Front and rear walls of an equipment cabinet each need a member between the roof and the opening below. Both openings are 476 mm wide, so one design should serve both.

- Datum: middle of the wall's outer face; heights from the floor. The opening's upper edge is at 1,430 mm and the roof's underside at 1,498.5 mm.
- The corner posts' edges stand 242.5 mm either side; their sealing lips reach in to 216 mm.
- Panels end 15.5 mm deep and squeeze 10 mm foam by 30%. The foam lies 2 to 9 mm from the opening's edge.
- Front: an instrument panel hooks in from below by two upright 5 mm pins, 150 mm either side and 9 mm deep. They keep its top from moving in or out.
- Rear: a panel of about 8 kg hangs on four M5 screws, two of them here, 200 mm either side and at 1,415 mm. They are driven from outside, with no access behind.
- 300 a year.

The two ends differ only in how their panel is held. Each header therefore carries both sets of holes and leaves one set idle, and 300 equal pieces a year replace two kinds of 150.

It is laser-cut and folded from 1.5 mm DC01, 485 mm long. A face 68.5 mm high fills the wall from opening to roof. The sheet then turns in by 24 mm and down by 22 mm, which puts the sealing lip 22.5 mm deep and squeezes the foam to 7 mm.

Two 5.5 mm holes in the level return take the instrument panel's pins. The 0.5 mm of play lets them enter while the panel is tilted. At the rear these holes leak a little.

The lip has two 6.4 mm holes for M5 clinch nuts, 15 mm from the opening's edge. That is inside the foam line, so the empty pair at the front does not leak past the seal.

At both ends the lip stops at 215.5 mm, 0.5 mm clear of the posts' lips. A plain notch would also cut the return back to 19.5 mm deep, and the posts' lips end level with the opening's edge. That would leave a hole of about 3 x 22 mm at each end, above the foam and so outside the seal. A flat tongue at each end therefore carries the return on to 24 mm deep, over the top of the post's lip, and covers the hole. Beside the tongue a slit 0.5 mm wide and 4.5 mm long stays open, so that the lip can be folded. It leaks far less than a pin hole.

CAD program (OpenSCAD, mm):

```openscad
// End header, as seen from outside: x to the right from the wall's middle, y up from the floor, z out of the wall's outer face.

$fn = 96;

HEIGHT = 1500;
SHEET = 1.5;
END_HALF = 238;
HEADER_Z = 1430;
REBATE = 24;
LIP = 22;
SET_BACK = 4.5;
FIX_EDGE = 15;
FIX_HALF = 200;
FIX_HOLE = 6.4;
HINGE_PIN = 5;
LEAF_HOLE = HINGE_PIN + 0.5;
PANEL_PIN_X = 150;
PANEL_PIN_DEPTH = 9;
ROOF_Z = HEIGHT - SHEET;
eps = 0.01;

function arc(centre, r, from, to, steps = $fn / 4) =
    [for (k = [0:steps])
        let (a = from + (to - from) * k / steps)
        centre + r * [cos(a), sin(a)]];

// Section of the folded sheet: face, return and lip.
module folded(t = SHEET) {
    top_bend = [HEADER_Z + 2 * t, -2 * t];
    lip_bend = [HEADER_Z - t, 2 * t - REBATE];

    polygon(concat(
        [[ROOF_Z, 0]],
        arc(top_bend, 2 * t, 90, 180),
        arc(lip_bend, t, 0, -90),
        [[HEADER_Z - LIP, t - REBATE], [HEADER_Z - LIP, -REBATE]],
        arc(lip_bend, 2 * t, -90, 0),
        arc(top_bend, t, 180, 90),
        [[ROOF_Z, -t]]
    ));
}

// Clearance at each end of the lip.
module end_notch() {
    w = 2 * LIP + 1;
    translate([-w / 2, HEADER_Z - LIP - 1, -REBATE - eps])
        cube([w, LIP + SHEET + 2, SET_BACK + eps]);
}

difference() {
    union() {
        difference() {
            rotate([90, 0, 90])
                linear_extrude(2 * (END_HALF + SET_BACK), center = true)
                    folded();

            for (side = [-1, 1])
                translate([side * END_HALF, 0, 0])
                    end_notch();
        }

        // flat tongues of the return, over the posts' lips; a slit parts each from the lip's bend
        for (side = [-1, 1])
            translate([side * (END_HALF + (SET_BACK - LIP) / 2), HEADER_Z + SHEET / 2, SET_BACK - REBATE])
                cube([LIP + SET_BACK, SHEET, 2 * SET_BACK], center = true);
    }

    for (side = [-1, 1]) {
        // screws
        translate([side * FIX_HALF, HEADER_Z - FIX_EDGE, -REBATE - eps])
            cylinder(d = FIX_HOLE, h = SHEET + 2 * eps);

        // pins
        translate([side * PANEL_PIN_X, HEADER_Z - eps, -PANEL_PIN_DEPTH])
            rotate([-90, 0, 0])
                cylinder(d = LEAF_HOLE, h = SHEET + 2 * eps);
    }
}
```
